Under each boom of a vertical take-off aircraft hangs a rear lift motor, and this part holds it; 240 are needed a year. The boom's beam is a 30 mm square tube whose centre line lies 28 mm above the middle of the motor's foot. Two M4 bolts cross the beam at mid height, 22 mm ahead of and behind the rotor's axis. The motor has four M4 threads, 8 mm deep, on a 30 mm circle, and its axis leans 5 degrees outward. The rotor pushes up with 140 N and twists with up to 4.5 N m. The boom's fairing leaves 29 mm to each side of the middle.

Thrust pushes this mount up against the beam, so a solid floor under the tube takes it. The lugs and their cross bolts hold the twist, 4.5 N m over 44 mm or about 100 N at each bolt, and carry the motor's weight at rest.

It is milled from 6061-T6, 58 mm long and 37.2 mm wide. A channel 30.2 mm wide fits the beam, and four lugs, each 13 mm long and 3.5 mm thick, take the bolts; the metal between them is cut away. The underside is milled at 5 degrees to set the rotor's lean. The motor's screws go in from above, with 5 mm of metal under heads sunk in 8 mm pockets, so the beam sits clear over them. The motor must therefore go on first. Turned half round, the same part leans outward on the other boom. But it also bolts up the wrong way round, and without a mark nothing on it shows which side faces outward. The rotor then leans inward, and its side thrust, 140 N x sin 5° or 12 N at 640 mm behind the aircraft's centre of gravity, turns the aircraft with 7.8 N m against the rotor's own 4.5 N m, so that this rotor's effect in yaw is reversed and it works against the front ones. So OUT is engraved 5 mm high and 0.3 mm deep on the long side where the floor is thicker, 14.6 mm against 11.4 mm; that side faces away from the fuselage on both booms. The bolts still fit either way, so the mark is checked before the fairing covers it.

The model, in FreeCAD:

```python
"""Rear mount. A pad with a slanted seat for the motor, and four lugs for the beam; turned round, it fits the left boom"""

import math
import FreeCAD as App
import Part
from FreeCAD import Vector

SLOT = 0.1
CLEAR = {2: 2.4, 2.5: 2.9, 3: 3.4, 4: 4.5, 5: 5.5, 6: 6.6}  # ISO 273 holes
BEAM = 30
BEAM_Z = 285
MOTOR_Z = (271.4, 257)
MOTOR_BOLTS = 30
CANT, SEAT_RISE, MOTOR_GRIP = 5, (2.2, 0), 5  # each rotor leans outward, so that its thrust adds to its drag in yaw; its seat over MOTOR_Z; metal under its screws
REAR_BOLTS = (-22, 22)
MOUNT_CHEEK = 3.5


def block(x0, x1, y0, y1, z0, z1):
    return Part.makeBox(x1 - x0, y1 - y0, z1 - z0, Vector(x0, y0, z0))


def rod(place, d, low, high):
    """A cylinder along a place's z."""
    return Part.makeCylinder(d / 2, high - low, Vector(0, 0, low)).transformed(place.toMatrix())


def circle_of(d, count, first=0):
    return [(d / 2 * math.cos(a), d / 2 * math.sin(a)) for a in (math.radians(first + 360 * k / count) for k in range(count))]


TO_Y = App.Rotation(Vector(1, 0, 0), -90)
MOTOR_HOLES = circle_of(MOTOR_BOLTS, 4, 45)
REAR_BASE = BEAM_Z - BEAM / 2 - MOTOR_Z[1]
REAR_MOUNT, REAR_LUG = (2 * REAR_BOLTS[1] + 14, BEAM + 2 * SLOT + 2 * MOUNT_CHEEK, REAR_BASE + BEAM / 2 + 7), 13
SEATS = [App.Placement(Vector(0, 0, rise), App.Rotation(Vector(1, 0, 0), -CANT)) for rise in SEAT_RISE]


def motor_holes(k):
    return [rod(SEATS[k] * App.Placement(Vector(x, y, 0), App.Rotation()), d, low, 20) for x, y in MOTOR_HOLES for d, low in ((CLEAR[4], -1), (8, MOTOR_GRIP))]


length, width, height = REAR_MOUNT
mount = block(-length / 2, length / 2, -width / 2, width / 2, -3, height)
mount = mount.cut(block(-50, 50, -50, 50, -20, 0).transformed(SEATS[1].toMatrix()))
slot = BEAM + 2 * SLOT
gap = length - 2 * REAR_LUG
mount = mount.cut(block(-50, 50, -slot / 2, slot / 2, REAR_BASE, REAR_BASE + 40))
mount = mount.cut(block(-gap / 2, gap / 2, -50, 50, REAR_BASE, REAR_BASE + 40))
for hole in motor_holes(1):
    mount = mount.cut(hole)
mount = mount.cut(Part.makeCylinder(8, height + 10, Vector(0, 0, -5)))
for x in REAR_BOLTS:
    mount = mount.cut(rod(App.Placement(Vector(x, 0, REAR_BASE + BEAM / 2), TO_Y), CLEAR[4], -30, 30))

# OUT, on the side away from the fuselage; the cutter rounds the strokes' ends
strokes = [(x, 0, 0.8, 5) for x in (-5.6, -3.2, -1.2, 1.2, 4.4)]
strokes += [(x, z, 3.2, 0.8) for x, z in ((-4.4, 2.1), (-4.4, -2.1), (0, -2.1), (4.4, 2.1))]
letters = [Part.makeBox(w, 1, h, Vector(-x - w / 2, width / 2 - 0.3, REAR_BASE / 2 + z - h / 2)) for x, z, w, h in strokes]
mount = mount.cut(letters[0].multiFuse(letters[1:]).removeSplitter())

result = mount.removeSplitter()
Part.show(result)
```
